This part carries a servo motor's stator and front bearing and bolts the motor to a machine. Depths run rearward from the mounting face.
- Machine: pilot 80 j6, 3 mm forward; four M6 screws, heads behind, on the diagonals of a 100 mm circle; 87 mm square frame.
- Bearing 47 x 14, rear face at 19. Its outer ring stands 0.2 proud under a clamp plate 68 across, 3 thick, held by four M3 screws on a 56 mm circle.
- Stator ring 80.1 mm, shrunk in from 34 to 94; coil heads 75.2 mm across reach forward to 24. A 2 mm pin at 88 reaches 0.5 mm into the bore. Resin is poured round the coils from 22 to 107.5, and its mandrel seals on the housing's face at 22.
- Rear shield: joint at 117, spigot 80 f6, 7 long, with an O-ring at 113.5; M4 screws at (±24.5, ±37.5), 3 mm dowel at (37.5, 24.5). The motor runs on 400 V, and the bare joint faces earth the housing through the shield.
- Shaft load 600 N across, 20 mm forward; 350 N along; torque 19.7 N m.
- Splash water, metal near 120 °C.
- 12,000 a year.

Bearing seat, pilot and stator bore must share one axis, so I make them in one piece: A356, gravity die cast. One core from the rear forms the bore with 1.5° of draft, and machined faces carry at least 1 mm of stock. Corner slides form the recesses behind the flange, where the M6 heads sit; a bead in each recess thickens the wall and still clears a 10 mm head by 0.8 mm.

The flange is 8 mm thick, spot faced to 7 under the heads. The flats leave 3.5 mm of wall round the 80 K7 seat. Ahead of it the bore narrows to 77 mm, which gives the stator a shoulder at 34 and clears the coil heads.

The bearing seat is 13.8 mm deep for a 14 mm bearing, which gives the 0.2 mm to clamp. Behind it a 3 mm shoulder with a 42 mm hole backs the outer ring. The clamp plate lies in a 68.4 mm recess. The M4, M3 and dowel holes are blind, so they open no path for water; the hole at 88 goes through the wall, and its pressed-in pin fills it. The outside is powder coated, with the fits, threads, mounting face and spot faces masked. The joint face at 117 is masked too: the housing is earthed through it, and a coat there could insulate it.

CAD program (build123d, mm):

```python
"""Housing. z = 0 is the mounting face and +z points forward, so depths behind it are negative."""

from functools import cache
from math import radians, sqrt, tan
from build123d import *

FRAME = 87
HALF = FRAME / 2
FLANGE_T, FLANGE_R = 8, 5
PILOT_D, PILOT_H = 80, 3
PILOT_BORE = 75
BOLT_CIRCLE, BOLT_HOLE = 100, 7
SPOT_D, SPOT_Z = 10.6, -7  # flat seats for the heads of ISO 4762 screws
HOUSING_END = -117
CREST_Z = -124
PAD, BEAD = 29, 3.2
PAD_EDGE_R, BEAD_ROOT_R = 2, 1.5
STOCK = 1
DEEP_DRAFT, MID_DRAFT, SHORT_DRAFT = 1.5, 3, 4
CAST_R = 1.5
LEAD_IN = 0.5
FRONT_BEARING, FRONT_BEARING_Z = (20, 47, 14, 28.6), -19
SEAT_FIT = 0.01  # the bearing seat is drawn this much over 47, within H6
CLIP_Z = FRONT_BEARING_Z + FRONT_BEARING[2]
KEEPER_D = 68
KEEPER_PLAY = 0.4
KEEPER_NIP = 0.2
KEEPER_FLOOR = CLIP_Z - KEEPER_NIP
KEEPER_SCREW_R = 28
KEEPER_THREAD_L = 8
KEEPER_SCREWS = [(KEEPER_SCREW_R, 0), (0, KEEPER_SCREW_R), (-KEEPER_SCREW_R, 0), (0, -KEEPER_SCREW_R)]
HUB_END, HUB_HOLE = -22, 42
STATOR_SEAT_D, HEAD_ROOM_D = 80, 77
STATOR_PIN_Z, STATOR_PIN_D, STATOR_PIN_L = -88, 2, 4
SCREW_X, SCREW_Y = 24.5, 37.5
SHIELD_SCREWS = [(i * SCREW_X, j * SCREW_Y) for i, j in ((1, 1), (-1, 1), (-1, -1), (1, -1))]
DOWEL_AT = (SCREW_Y, SCREW_X)
DOWEL_D = 3
DOWEL_DEPTH = 6
M4_DEPTH = 11
TAP_DRILL = {3: 2.5, 4: 3.3, 6: 5}
PITCH = {3: 0.5, 4: 0.7, 6: 1}
STACK_FRONT = -34
UP = (Align.CENTER, Align.CENTER, Align.MIN)
DOWN = (Align.CENTER, Align.CENTER, Align.MAX)
FLIP = Rot(180, 0, 0)


def lean(depth, angle):
    """How far a wall of that draft moves over its depth."""
    return abs(depth) * tan(radians(angle))


def section(points, radii=None, plane=Plane.XZ):
    """A closed section to revolve or extrude; radii rounds the corners of those numbers."""
    with BuildSketch(plane) as sketch:
        with BuildLine():
            Polyline(*points, close=True)
        make_face()
        for k, radius in (radii or {}).items():
            fillet(sketch.vertices().sort_by_distance((*points[k], 0))[0], radius)
    return sketch.sketch


def drill_depth(d, depth):
    """The full diameter of a tap drill goes three pitches past its thread."""
    return depth + 3 * PITCH[d]


@cache
def blind_hole(d, depth, core=None, core_depth=None):
    """A hole from z = 0 downward, which may go on narrower, and ends in the point of a 140 degree drill."""
    core, core_depth = core or d, core_depth or depth
    wall = [(d / 2, -depth)] + [(core / 2, -depth)] * (core < d) + [(core / 2, -core_depth)] * (core_depth > depth)
    with BuildPart() as hole:
        revolve(section([(0, 0), (d / 2, 0), *wall, (0, -core_depth - lean(core / 2, 20))]), Axis.Z)
    return hole.part


def tapped_hole(d, depth):
    return blind_hole(d, depth, TAP_DRILL[d], drill_depth(d, depth))


def body_outline(pad, bead, z, inset=0):
    """The section of the body: a cross of four pads with a bead in each corner."""
    with BuildSketch(Plane.XY.offset(z)) as outline:
        Rectangle(FRAME, 2 * pad)
        Rectangle(2 * pad, FRAME)
        with GridLocations(2 * pad, 2 * pad, 2, 2):
            Circle(bead)
        corners = outline.vertices().sort_by_distance((0, 0, 0))
        fillet(corners[:8], BEAD_ROOT_R)
        fillet(outline.vertices().sort_by_distance((0, 0, 0))[-8:], PAD_EDGE_R)
        if inset:
            offset(amount=-inset)
    return outline.sketch


def core_radius(z):
    """The housing's bore as cast."""
    return STATOR_SEAT_D / 2 - STOCK - lean(z - HOUSING_END + STOCK, DEEP_DRAFT)


@cache
def housing_casting():
    rear = HOUSING_END - STOCK
    wall, hole_r = HUB_END - STOCK, HUB_HOLE / 2 - STOCK
    tip_r = (HALF - FLANGE_R) * sqrt(2) + FLANGE_R
    with BuildPart() as casting:
        with BuildSketch(Plane.XY.offset(STOCK)):
            RectangleRounded(FRAME, FRAME, FLANGE_R)
        extrude(amount=-FLANGE_T - 2 * STOCK)
        # The back of the flange has draft for the corner slides
        back = [(0, -FLANGE_T - lean(tip_r, DEEP_DRAFT)), (2 * tip_r, -FLANGE_T + lean(tip_r, DEEP_DRAFT))]
        revolve(section([*back, (2 * tip_r, rear), (0, rear)]), Axis.Z, mode=Mode.SUBTRACT)
        extrude(body_outline(PAD, BEAD, STOCK), amount=rear - STOCK, dir=(0, 0, 1))
        # The pilot is cast as a full disc, on which the riser stands
        pilot_r = PILOT_D / 2 + STOCK
        with Locations((0, 0, STOCK)):
            Cone(pilot_r + lean(PILOT_H, SHORT_DRAFT), pilot_r, PILOT_H, align=UP)
        # One core from the rear forms the stator bore and the hub's hole
        core = [(0, rear), (core_radius(rear), rear), (core_radius(wall), wall), (hole_r, wall), (hole_r - lean(wall, MID_DRAFT), 0), (0, 0)]
        revolve(section(core, {2: CAST_R, 3: CAST_R, 4: CAST_R}), Axis.Z, mode=Mode.SUBTRACT)
    return casting.part


STATOR_PIN_PLACE = Pos(HALF - STATOR_PIN_L, 0, STATOR_PIN_Z) * Rot(0, 90, 0)

seat_r, bore_r, recess_r = (FRONT_BEARING[1] + SEAT_FIT) / 2, STATOR_SEAT_D / 2, (KEEPER_D + KEEPER_PLAY) / 2
with BuildPart() as housing:
    add(housing_casting())
    # Mounting face and pilot
    revolve(section([(0, PILOT_H), (PILOT_D / 2 - LEAD_IN, PILOT_H), (PILOT_D / 2, PILOT_H - LEAD_IN), (PILOT_D / 2, 0),
                     (FRAME, 0), (FRAME, 2 * PILOT_H), (0, 2 * PILOT_H)]), Axis.Z, mode=Mode.SUBTRACT)
    # Dish inside the pilot, recess of the keeper plate, and bearing seat
    revolve(section([(0, PILOT_H), (PILOT_BORE / 2, PILOT_H), (recess_r, PILOT_H + recess_r - PILOT_BORE / 2), (recess_r, KEEPER_FLOOR),
                     (seat_r + LEAD_IN, KEEPER_FLOOR), (seat_r, KEEPER_FLOOR - LEAD_IN), (seat_r, FRONT_BEARING_Z), (HUB_HOLE / 2, FRONT_BEARING_Z),
                     (HUB_HOLE / 2, HUB_END), (0, HUB_END)]), Axis.Z, mode=Mode.SUBTRACT)
    with Locations(*[(x, y, KEEPER_FLOOR) for x, y in KEEPER_SCREWS]):
        add(tapped_hole(3, KEEPER_THREAD_L), mode=Mode.SUBTRACT)
    # Rear face, stator seat, room for the coil heads, and the hub's face, on which the potting mandrel seals; the long lead-in spares the O-ring
    revolve(section([(0, HUB_END), (HEAD_ROOM_D / 2, HUB_END), (HEAD_ROOM_D / 2, STACK_FRONT), (bore_r, STACK_FRONT), (bore_r, HOUSING_END + 2 * LEAD_IN),
                     (bore_r + LEAD_IN, HOUSING_END), (FRAME, HOUSING_END), (FRAME, CREST_Z), (0, CREST_Z)]), Axis.Z, mode=Mode.SUBTRACT)
    with PolarLocations(BOLT_CIRCLE / 2, 4, 45):
        Cylinder(BOLT_HOLE / 2, 2 * FLANGE_T, align=DOWN, mode=Mode.SUBTRACT)
        with Locations((0, 0, SPOT_Z)):
            Cylinder(SPOT_D / 2, FLANGE_T / 2, align=DOWN, mode=Mode.SUBTRACT)
    # A pin stands through the wall into the bore and keys the stator by the notch of one tooth
    with Locations(STATOR_PIN_PLACE):
        Cylinder(STATOR_PIN_D / 2, STATOR_PIN_L, align=UP, mode=Mode.SUBTRACT)
    with Locations(*[Pos(x, y, HOUSING_END) * FLIP for x, y in SHIELD_SCREWS]):
        add(tapped_hole(4, M4_DEPTH), mode=Mode.SUBTRACT)
    with Locations(Pos(*DOWEL_AT, HOUSING_END) * FLIP):
        add(blind_hole(DOWEL_D, DOWEL_DEPTH, DOWEL_D - 0.2, DOWEL_DEPTH + 1), mode=Mode.SUBTRACT)

result = housing.part
```
